Parents open this cover on a toy robot's back to change three cells; children under three must not be able to. Its seat is 58.3 mm wide and runs from 20.85 to 68.65 mm above the floor, with 3.15 mm corners, and the cells lie 0.3 mm below the seat's level. Two pockets, 8.4 mm wide and centred 14 mm either side of the middle, run 3.35 mm down behind the body's skin from the seat's lower edge, with 1.9 mm of depth above seat level. They are also open for 2.7 mm below that level, from 0.75 mm above the seat's lower edge, which gives a tilted tab room. An M2.5 screw with a 5 mm head enters a nut on the centre line at 63.5 mm, and a washer in a recess behind the cover keeps it from falling out. A 50 N finger push must do no harm; 30,000 a year, indoors.

One screw is enough if the other end hooks in, so the cover has two tabs below and a screw hole above. It is moulded in ABS.

The plate is 58 × 47.5 mm with 3 mm corners, 0.15 mm clear all round, and 1.8 mm thick. It can be that thin because a hard push closes the 0.3 mm gap and then rests on the cells.

The tabs are 8 mm wide, 1.7 mm thick and 2.5 mm long. They go in with the cover tilted, so their outer edges have a 0.8 mm chamfer that clears the skin as it swings shut. The screw hole is 2.9 mm, which the screw passes freely while the washer holds it from behind. A raised ring, 5.8 mm inside and 1.2 mm high, surrounds the lower part of the screw's head.

CAD program (build123d, mm):

```python
"""Battery door. Two tabs below, a captive screw above.

z is the height above the floor; the seat's level is y = 36.2, and +y points out of the robot's back.
"""

import math
from build123d import *

FRONT, REAR = SIDES = (-1, 1)
FAR = 80  # beyond any shell
CELL_D = 10.3
BAY_FLOOR_Y = 25.5
DOOR_Y = BAY_FLOOR_Y + CELL_D + 0.4
DOOR_T, DOOR_W, DOOR_Z, DOOR_R, DOOR_SCREW_Z = 1.8, 58, (21, 68.5), 3, 63.5
TAB_X, TAB_W, TAB_L = 14, 8, 2.5


def block(x0, x1, y0, y1, z0, z1):
    return Solid.make_box(abs(x1 - x0), abs(y1 - y0), abs(z1 - z0), Plane((min(x0, x1), min(y0, y1), min(z0, z1))))


def along_y(x, y, z, way):
    return Plane((x, y, z), x_dir=(1, 0, 0), z_dir=(0, math.copysign(1, way), 0))


def hole(x, z, d, y0, y1):
    """A cylinder along y."""
    return Solid.make_cylinder(d / 2, abs(y1 - y0), along_y(x, y0, z, y1 - y0))


with BuildPart() as door:
    with BuildSketch(along_y(0, DOOR_Y, sum(DOOR_Z) / 2, REAR)):
        RectangleRounded(DOOR_W, DOOR_Z[1] - DOOR_Z[0], DOOR_R)
    extrude(amount=DOOR_T)
    add([block(x - TAB_W / 2, x + TAB_W / 2, DOOR_Y, DOOR_Y + DOOR_T - 0.1, DOOR_Z[0] - TAB_L, DOOR_Z[0] + 1) for x in (-TAB_X, TAB_X)])
    chamfer(door.edges().filter_by(Axis.X).group_by(Axis.Z)[0].group_by(Axis.Y)[-1], 0.8)
    add(hole(0, DOOR_SCREW_Z, 8.4, DOOR_Y + DOOR_T, DOOR_Y + DOOR_T + 1.2))
    add([hole(0, DOOR_SCREW_Z, 5.8, DOOR_Y + DOOR_T, FAR), hole(0, DOOR_SCREW_Z, 2.9, 0, FAR)], mode=Mode.SUBTRACT)

result = door.part
```
